- Fixed axle for a free-turning roller in the rim of an omnidirectional wheel.
- The roller turns on two needle bearings without inner rings, for a 20 mm shaft, centred 65 mm either side of the middle.
- Both ends lie in round-bottomed slots in aluminium plates. The slots are 20.1 wide, their end walls 178.6 apart, and each supports the axle from 83.3 mm out.
- An M8 × 20 screw enters each end through the slot's 8.7 mm end wall.
- The roller has 0.6 mm of end play between the plates, which must remain.
- Load: 5.2 kN across the axle, 10 kN for a moment in an emergency stop, travelling up to 76 mm from the middle.
- 960 a year; floor dust, no upkeep.

The needles run straight on this axle, so it needs a hard, ground surface. Bought case-hardened 20 mm shafting has that already; it only has to be cut, faced and tapped. Its soft core takes the thread.

The load is worst near a roller's end. In an emergency stop the nearer slot then carries about 9.4 kN, 21 mm from the bearing's middle: 200 N·m on 785 mm³, or 255 MPa.

It is 178.5 mm long, 0.1 mm less than the space between the end walls, so it drops in without force. A long bolt through the middle would need a hole right through the axle, and its preload of about 17 kN would shorten the axle by some 0.06 mm and pull the plates in with it. The axle would still hold them apart, so the roller would keep most of its end play, but nothing would be gained. Instead each end has its own M8 thread, 18 mm deep. The screw uses 11 mm of it and draws that end to its plate. Chamfers of 1 mm lead the axle into bearings and slots and leave about 5 mm of full seat in each.

The model, in CadQuery:

```python
"""Roller axle. The needles run on it. A short screw draws each end to its plate, so that no preload shortens it."""

import cadquery as cq

PIN_EDGE = 1
ROLLER_HALF = 80
NEEDLE = (20, 26, 20)  # ISO 3245 bearing HK2020, sealed
THRUST_T = 2
RACE_T = 1
ROLLER_PLAY = 0.3
SEAT_FACE = ROLLER_HALF + THRUST_T + ROLLER_PLAY + RACE_T  # along a roller, from its middle to the floor of its pocket
SLOT_FLOOR = SEAT_FACE + 6
AXLE_PLAY = 0.1
AXLE_THREAD = 18
AXLE_HALF = SLOT_FLOOR - AXLE_PLAY / 2

axle = (
    cq.Workplane("XY")
    .circle(NEEDLE[0] / 2)
    .extrude(AXLE_HALF, both=True)
    .faces("|Z")
    .edges()
    .chamfer(PIN_EDGE)
    .faces(">Z")
    .workplane()
    .hole(8, AXLE_THREAD)
    .faces("<Z")
    .workplane()
    .hole(8, AXLE_THREAD)
)

result = axle
```
